- Service tray low in a laboratory bench, for its 230 V and 24 V units. x from the bench's middle, y from its front, z from the floor; underside at z = 78.
- Hangs between side panels 897 mm apart, on M5 screws at y = 80 and 720, z = 93.
- Power supply: flange with four holes for M4, 246 x 100 mm apart, around (-200, 560). Relay: M4 at x = 12.5 and 127.5, y = 560. Chopper, in some benches: M4 at x = 223 and 297, y = 560. Earth terminal M4 at (220, 660).
- Outlet strip with its face at y = 753.5, used from behind: M4 at x = ±165, z = 125; sockets cover 272 x 24 mm.
- Face plates at y = 0 to 6 and 794 to 800 have openings 888 mm wide, up to z = 342. Robot cables leave in front at z = 306.
- Units weigh 4.75 kg, 47 N. Exposed metal must be earthed. Buffer may drip in; only the power supply is sealed.
- 140 a year.

A tray for mains units needs a floor, walls and a sound earth. Mild steel sheet of 1.5 mm gives all three: it is laser cut, bent up on four sides and powder coated, and its earth stud is pressed into the metal. Powder insulates, so the stud's hole and a circle of 15 mm round it must be masked on both faces before coating. Buffer would rust what stays bare round the terminal, so it is lacquered once the nut is tight.

The side walls are 31 mm high and 896 mm apart outside, powder included, and take the four M5 screws. This leaves 0.5 mm on each side to slide the tray in. At 897 mm there would be no clearance, and 0.1 mm of powder on each wall would make the tray 0.2 mm too wide. Once it is in, the screws draw the walls against the panels. They are shorter than the floor, which leaves the corners open. The bends then don't meet, nothing needs welding, and spilled buffer can run out, all but a few millimetres that stay on the level floor. The relay and the chopper aren't sealed, so they stand on 10 mm spacers, clear of what stays there. Their screws are M4 x 20, which reach some 8 mm into the units; M4 x 8 would end inside the spacers.

From above, the bench's steel deck keeps drips off the units. It is one sheet without holes over x = ±443 and y = 1 to 793, and the units lie within x = -331 to 307 and y = 497 to 754. Its rear edge is turned up, so buffer comes in at the front, some 500 mm before the relay, and can reach the units only along the floor or down the cables of the robot and the emergency stop. The 230 V outlet strip hangs 20 mm above the floor. Those cables would lead buffer straight into the relay, so they must be laid in a loop that hangs below its terminals, where buffer drips off.

Front and rear walls are 884 mm wide. The front one stands in the face plate's opening, 2 mm clear on each side, and stops at 241 mm, so the robot's cables pass over it. The rear one rises to 345 mm and covers the rear opening. It has a 300 x 40 mm window for the sockets and a cable slot of 774 x 8 mm.

Every tray gets the chopper's holes, so there is only one version.

The part in CadQuery (millimetres):

```python
"""Tray."""

import cadquery as cq

PITCH = 960
DEPTH = 800
BAR = 30
PLATE = 6
SHEET = 1.5
TRAY_Z, TRAY_FRONT, TRAY_BACK, TRAY_Y = 78, 241, 345, (2, 755)
LEG_X = (PITCH - BAR) / 2
SPAN = DEPTH - 2 * (PLATE + BAR)
SIDE_Z = TRAY_Z + BAR / 2
SIDE_SCREW_Y = 320
SUPPLY_AT = (-200, 560)
SUPPLY_PITCH = (246, 100)
EARTH_AT = (220, 660)
OUTLETS_Z = 125
OUTLETS_PITCH = 330
RELAY = (135, 100, 90)
RELAY_AT = (70, 560)
CHOPPER = (94, 42, 35)
CHOPPER_AT = (260, 560)
SIDES = (-1, 1)
CLEAR = {3: 3.4, 4: 4.5, 5: 5.5, 6: 6.6}


def about(size, middle=0):
    return middle - size / 2, middle + size / 2


def fold(plane, u, tops, width):
    """Sheet bent up at both ends of the floor, to an inside radius of one thickness."""
    along = cq.selectors.ParallelDirSelector(plane.zDir)
    return (
        cq.Workplane(plane)
        .polyline([
            (u[0], tops[0]),
            (u[0], TRAY_Z),
            (u[1], TRAY_Z),
            (u[1], tops[1]),
            (u[1] - SHEET, tops[1]),
            (u[1] - SHEET, TRAY_Z + SHEET),
            (u[0] + SHEET, TRAY_Z + SHEET),
            (u[0] + SHEET, tops[0]),
        ])
        .close()
        .extrude(width / 2, both=True)
        .edges(along).edges(">>Z[1]").fillet(SHEET)
        .edges(along).edges("<Z").fillet(2 * SHEET)
    )


def square(a, b, x=0, y=0):
    return [(x + i * a / 2, y + j * b / 2) for i in SIDES for j in SIDES]


SIDE_X = LEG_X - BAR / 2 - SHEET  # inner face of a side panel
WALL_X = SIDE_X - 0.6  # outer face of a side wall: 0.1 for powder, 0.5 to slide in
SIDE_HOLES = [(DEPTH / 2 + s * SIDE_SCREW_Y, SIDE_Z) for s in SIDES]
STUDS = square(*SUPPLY_PITCH, *SUPPLY_AT) + [EARTH_AT]
OUTLET_HOLES = [(x, OUTLETS_Z) for x in about(OUTLETS_PITCH)]


def module_screws(size, at=(0, 0)):
    return [(x, at[1]) for x in about(size[0] - 20, at[0])]


side_top = TRAY_Z + SHEET / 2 + BAR
part = fold(cq.Plane.named("YZ"), TRAY_Y, (TRAY_FRONT, TRAY_BACK), 2 * SIDE_X - 13)
part = part.union(
    fold(cq.Plane.named("XZ", (0, DEPTH / 2, 0)), (-WALL_X, WALL_X), (side_top, side_top), SPAN - 50)
)

# cable slot
cable_slot = (
    cq.Workplane("XZ", origin=(0, TRAY_Y[1], 263))
    .rect(774, 8)
    .extrude(SHEET)
    .edges("|Y")
    .fillet(3)
)
outlets = (
    cq.Workplane("XZ", origin=(0, TRAY_Y[1], OUTLETS_Z))
    .rect(300, 40)
    .extrude(SHEET)
    .edges("|Y")
    .fillet(2)
)
part = part.cut(cable_slot).cut(outlets)

floor = cq.Workplane("XY", origin=(0, 0, TRAY_Z))
back = cq.Workplane("XZ", origin=(0, TRAY_Y[1], 0))
# for M4 x 20, through 10 mm spacers under relay and chopper
screws = module_screws(RELAY, RELAY_AT) + module_screws(CHOPPER, CHOPPER_AT)
part = (
    part
    .cut(floor.pushPoints(STUDS).circle(4 / 2).extrude(SHEET))
    .cut(back.pushPoints(OUTLET_HOLES).circle(CLEAR[4] / 2).extrude(SHEET))
    .cut(floor.pushPoints(screws).circle(CLEAR[4] / 2).extrude(SHEET))
    .cut(cq.Workplane("YZ").pushPoints(SIDE_HOLES).circle(CLEAR[5] / 2).extrude(SIDE_X, both=True))
)

result = part
```
